A display stand for a robot hand needs a card that shows the maker's name and the model to someone standing at a shop counter, in a lettering field of 80 × 30 mm. It stands loose on the flat, painted top of a round drum 260 mm across, in the ring between the drum's rim and a central neck whose foot is 104 mm across. Dealers must be able to lift it off and put it back without tools, it carries only its own weight indoors, and 200 are needed a year.

With no fixing allowed, the card has to balance on a foot of its own. One piece of 1 mm 5052 sheet, laser-cut and bent once, gives both. This alloy takes the 1.5 mm inside radius without cracking, and 200 a year need no tool.

The panel is 94 × 36 mm, which leaves a margin round the lettering. It leans back 12°, toward a reader who looks down. The foot runs 18 mm backward under the panel, so the lean also carries the weight over it: the centre of gravity lies about 3.5 mm behind the bend, against about 1 mm for an upright panel. The foot's sides taper by 12 mm each, so that less of it shows from an angle. The whole card is 38 mm high and weighs about 14 g. It is tumbled to take off the sharp edges, then painted.

The part in CadQuery (millimetres):

```python
"""Name card. A plate that leans back over its foot; the origin lies under the bend."""

import math
import cadquery as cq

CARD_W, CARD_H, CARD_FOOT, CARD_T, CARD_BEND_R, CARD_LEAN = 94, 36, 18, 1, 1.5, 12
CARD_TAPER = 12  # of the foot


def sin(angle):
    return math.sin(math.radians(angle))


def cos(angle):
    return math.cos(math.radians(angle))


outer, out, slant = CARD_BEND_R + CARD_T, 180 - CARD_LEAN, 225


def bend(radius, angle, up=0):
    """A point (y, z) around the bend's centre, moved up along the leaning plate."""
    return (radius * cos(angle) + up * sin(CARD_LEAN), outer + radius * sin(angle) + up * cos(CARD_LEAN))


card = (
    cq.Workplane("YZ")
    .moveTo(CARD_FOOT, 0)
    .lineTo(0, 0)
    .threePointArc(bend(outer, slant), bend(outer, out))
    .lineTo(*bend(outer, out, CARD_H))
    .lineTo(*bend(CARD_BEND_R, out, CARD_H))
    .lineTo(*bend(CARD_BEND_R, out))
    .threePointArc(bend(CARD_BEND_R, slant), (0, CARD_T))
    .lineTo(CARD_FOOT, CARD_T)
    .close()
    .extrude(CARD_W / 2, both=True)
)
for s in (-1, 1):
    card = card.cut(
        cq.Workplane("XY")
        .polyline([(s * CARD_W / 2, 1), (s * CARD_W / 2, CARD_FOOT), (s * (CARD_W / 2 - CARD_TAPER), CARD_FOOT)])
        .close()
        .extrude(CARD_T)
    )

result = card
```
